Between a cargo door and the roof of a see-through delivery vehicle, a long panel must close the edge of the body. Take the outer face and top edge of the door's header tube as datum. The door hinge ends 18 mm below that edge. The roof panel's edge is 81 mm inboard, its top 98 mm up, with a foam seal along it, 4.2 mm thick and squeezed to 3 mm. A 20 mm wide ledge, sloping at 45°, has its middle 73 mm inboard and 83 mm up. The corner panels at both ends are 2,086 mm apart; their outsides stand 6 mm outside the header and turn into a 45° bevel 13 mm above its top, with a 30 mm outer radius at the bend. Sun warms the panel by 30 K. It needs no strength beyond wind and washing. 1,000 a year.

The panel has to be see-through and tough, so it is polycarbonate, vacuum formed with a 3 mm wall and trimmed. Its section is an open angle: a short upright strip, a 30 mm bend radius and the 45° bevel up to the roof's seal. Nothing undercuts, so it lifts straight off the mould.

At 2,080 mm long it grows 65 × 10⁻⁶ × 1,040 × 30 = 2 mm at each end. Screws would hold it fast and buckle it, so it has no holes. It sits on 3 mm foam tape, which shears with the growth, and the 3 mm seams at both ends leave room for it.

Skin and tape together make the 6 mm that brings it flush with the corner panels. The upright strip starts 3 mm above the hinge and is flat for about 15 mm, enough for a 12 mm tape on the header. A second tape on the ledge holds the upper edge against the roof's seal.

The part in CadQuery (millimetres):

```python
"""Cant rail, in the vehicle's coordinates: x outward from its middle, y along the panel from the panel's middle, z up from the road.

The brief's datum, the header's outer face and top edge, lies at x = 469 and z = 1382.
"""

import math
import cadquery as cq

SKIN = 3
SEAM = 3
BOX_SIDE = 475
ROOF_Z = 1480
BOX_BEVEL, BEVEL_R = 85, 30
BAND_X = BOX_SIDE - BOX_BEVEL
DOOR_Y = 1040
HINGE_Z = 1350
HINGE_LEAF = 14


def make_cant_rail():
    inner_x = BAND_X + 1
    foot_z = HINGE_Z + HINGE_LEAF + SEAM
    top_z = ROOF_Z + BAND_X - inner_x
    outer_bend = (BOX_SIDE, ROOF_Z - BOX_BEVEL)
    inner_bend = (BOX_SIDE - SKIN, ROOF_Z - BOX_BEVEL - SKIN * (math.sqrt(2) - 1))
    return (
        cq.Workplane("XZ")
        .polyline([
            (BOX_SIDE, foot_z),
            outer_bend,
            (inner_x, top_z),
            (inner_x, top_z - SKIN * math.sqrt(2)),
            inner_bend,
            (BOX_SIDE - SKIN, foot_z),
        ])
        .close()
        .extrude(DOOR_Y, both=True)
        .edges(cq.selectors.NearestToPointSelector((outer_bend[0], 0, outer_bend[1])))
        .fillet(BEVEL_R)
        .edges(cq.selectors.NearestToPointSelector((inner_bend[0], 0, inner_bend[1])))
        .fillet(BEVEL_R - SKIN)
    )


result = make_cant_rail()
```
